We need the arm between a hand drill's gear wheel and its crank knob. The user fits it with one screw. Heights are from the flat collar round the wheel's hub.

- Hub: 14.5 mm across, up to 14.75 mm with its coat. An 18 mm washer covers it, 12 mm up, and isn't to be removed.
- Wheel face: outside the 19.5 mm collar it is a dome of 140 mm radius, centred 140 mm down on the axis. The wheel is 92 mm across.
- Drive: a hollow peg, 5.9 mm across and 1.6 mm high, stands 25 mm from the axis, with an M4 thread square to the dome.
- Knob: 22.6 mm across and free of the wheel's rim. Its pin has a 7 mm shoulder and a 3.8 mm tail to rivet, parallel to the wheel's axis.
- 1.6 N·m at the wheel for under 40 N, and 100 N in a jam.
- Nothing lower than −10 mm.
- 30,000 a year.

To clear the rim, the knob's axis must lie beyond 46 + 11.3 = 57.3 mm. I put it at 63 mm, where 1.6 N·m takes 25 N before friction.

The washer stays on, so the arm can't drop over the hub. It ends in an open fork that slides in beneath the washer. The 15.1 mm gap leaves room for the coat and for scatter in pressing. A 6.3 mm hole then drops over the peg. A 6 mm hole would go only over a bare one: a coat like the hub's adds 0.25 mm and makes the peg 6.15 mm, 0.15 mm too big. At 6.3 mm the coated peg has 0.15 mm of play, and the screw's 8 mm head still covers the hole. Fork and peg take the drive, and the screw only clamps.

In a jam the peg carries 250 N and the fork 150 N. That bends the slim prongs to about 275 MPa, so the arm is C45 strip, stamped, pressed to shape, hardened and zinc plated. The strip is 2 mm thick, which leaves the peg 0.4 mm below its top.

It lies level on the collar, follows the dome between 22 and 34 mm radius, and turns level again under the knob. It narrows from 19 to 11.5 mm, and the fork's tips are rounded.

The model, in CadQuery:

```python
"""Crank arm. As it lies on the wheel: the fork round the hub, the hole over the peg, here called the dog.

z = 0 is 21.99 mm below the flat collar round the hub."""

from math import asin, cos, sin, sqrt, tan
import cadquery as cq

END_PLAY = 0.2
RIM_TOP = 15
DOME_D = 81
DOME_R = 140
DOME_STEP = 1
HUB_D = 14.5
HUB_TOP = 34
SCREW_RADIUS = 25
DOG_H = 1.6
DOME_CENTRE = RIM_TOP + DOME_STEP - sqrt(DOME_R**2 - (DOME_D / 2) ** 2)
SEAT_SLOPE = asin(SCREW_RADIUS / DOME_R)
COLLAR_TOP, DOG_AT = DOME_CENTRE + DOME_R, (DOME_R + DOG_H / 2) * sin(SEAT_SLOPE)
ARM_T, ARM_HOLE, FORK_W, FORK_PAST, FORK_R, TIP_W = 2, 6.3, 19, 1.5, 0.9, 11.5  # the hole clears the dog with its powder coat
FORK_GAP = HUB_D + 0.6  # the play takes the hub's powder coat and the scatter of casting and pressing
ARM_BED, KNEE_R, ELBOW_R, CRANK_RADIUS = (22, 34), 6, 20, 63  # between the bed's two radii the arm lies on the dome
KNEE, ELBOW = (asin(r / DOME_R) for r in ARM_BED)
RIVET_HOLE = 4


def polar(centre, r, angle):
    """The (radius, z) point at r from a centre, at an angle from the vertical."""
    return centre[0] + r * sin(angle), centre[1] + r * cos(angle)


def bends(over):
    """The ends of the knee, the bed and the elbow, so far over the arm's underside."""
    dome_centre = (0, DOME_CENTRE)
    knee_centre = ((DOME_R - KNEE_R) * tan(KNEE / 2), COLLAR_TOP - KNEE_R)
    elbow_centre = polar(dome_centre, DOME_R + ELBOW_R, ELBOW)
    return (
        polar(knee_centre, KNEE_R + over, 0),
        polar(knee_centre, KNEE_R + over, KNEE),
        polar(dome_centre, DOME_R + over, KNEE),
        polar(dome_centre, DOME_R + over, ELBOW),
        (elbow_centre[0], elbow_centre[1] - ELBOW_R + over),
    )


def arm_form():
    """The shape that the strip is pressed to: level on the hub's collar, down over the dome, and level again under the knob."""
    under, top = bends(0), bends(ARM_T)
    end = under[4][0] + CRANK_RADIUS
    return (
        cq.Workplane("XZ")
        .moveTo(0, COLLAR_TOP)
        .lineTo(*under[0])
        .tangentArcPoint(under[1], relative=False)
        .lineTo(*under[2])
        .tangentArcPoint(under[3], relative=False)
        .tangentArcPoint(under[4], relative=False)
        .lineTo(end, under[4][1])
        .lineTo(end, top[4][1])
        .lineTo(*top[4])
        .tangentArcPoint(top[3], relative=False)
        .tangentArcPoint(top[2], relative=False)
        .lineTo(*top[1])
        .tangentArcPoint(top[0], relative=False)
        .lineTo(0, COLLAR_TOP + ARM_T)
        .close()
        .revolve(360, (0, 0), (0, 1))
        .rotate((0, 0, 0), (0, 0, 1), 180)
    )


fork_gap = (
    cq.Workplane("XY")
    .center(-FORK_W, 0)
    .slot2D(2 * (FORK_W + END_PLAY) + FORK_GAP, FORK_GAP)
    .extrude(HUB_TOP)
)

arm = (
    cq.Workplane("XY")
    .moveTo(-FORK_PAST, -FORK_W / 2)
    .lineTo(CRANK_RADIUS, -TIP_W / 2)
    .threePointArc((CRANK_RADIUS + TIP_W / 2, 0), (CRANK_RADIUS, TIP_W / 2))
    .lineTo(-FORK_PAST, FORK_W / 2)
    .close()
    .moveTo(DOG_AT, 0)
    .circle(ARM_HOLE / 2)
    .moveTo(CRANK_RADIUS, 0)
    .circle(RIVET_HOLE / 2)
    .extrude(HUB_TOP)
    .cut(fork_gap)
    .edges("|Z")
    .edges("<X")
    .fillet(FORK_R)
    .intersect(arm_form())
)

result = arm
```
